Dusty air in a robot's emptying station passes from a nozzle into a duct, and the joint between the two needs a seal. Both end in upright flanges 74 × 31 mm on one centre, the nozzle's with 4 mm corners, and stand 1.4 mm apart near the top and 1.6 at the foot, as the duct's falls back toward its foot by its mould's draft; the nozzle's opening is 58.6 × 16.1 and the duct's 64 × 18, centred 0.25 lower. Suction reaches 16 kPa for some seconds at a time, the flanges slide past each other upright when the station is closed, and nothing may hang into the air, where fluff would catch. 50,000 a year.

The gap is set by two mouldings and will vary by some tenths, so the seal has to be soft. Foam 2 mm thick is squeezed to 1.4 near the top, or by 30 %, and to 1.6 at the foot, or by 20 %, which leaves a reserve in both directions without bowing the flanges. The foot has the smaller one: the foam loses touch there if the gap grows by 0.4.

The frame is 72 × 29 outside, 1 mm inside the flanges' edges all round, so a slightly misplaced one doesn't stick out. The hole is 64 × 21: as wide as the duct's opening and higher than it, so no foam stands in the stream. That leaves a band 4 mm wide, twice the foam's thickness, which is stable enough to stay upright.

It is cut from sheet with a steel-rule die, with outer corners of 4 and inner ones of 2. Adhesive on the duct's side holds it while the other flange slides over it. That wiping is its weak moment, and assembly needs to watch for a rolled edge.

CAD program (CadQuery, mm):

```python
"""Nozzle gasket, lying flat about its centre: y points up when it is fitted, and z is its free thickness, from the glued face."""

import cadquery as cq

FOAM_T = 2
NOZZLE_FLANGE = (74, 31, 1.5)

NOZZLE_GASKET = ((NOZZLE_FLANGE[0] - 2, NOZZLE_FLANGE[1] - 2, 4), (64, 21, 2))


def pad(width, height, thickness, radius):
    return (
        cq.Workplane("XY")
        .rect(width, height)
        .extrude(thickness)
        .edges("|Z")
        .fillet(radius)
    )


sizes = NOZZLE_GASKET
thickness = FOAM_T

outside, inside = (pad(width, height, thickness, corner) for width, height, corner in sizes)

result = outside.cut(inside)
```
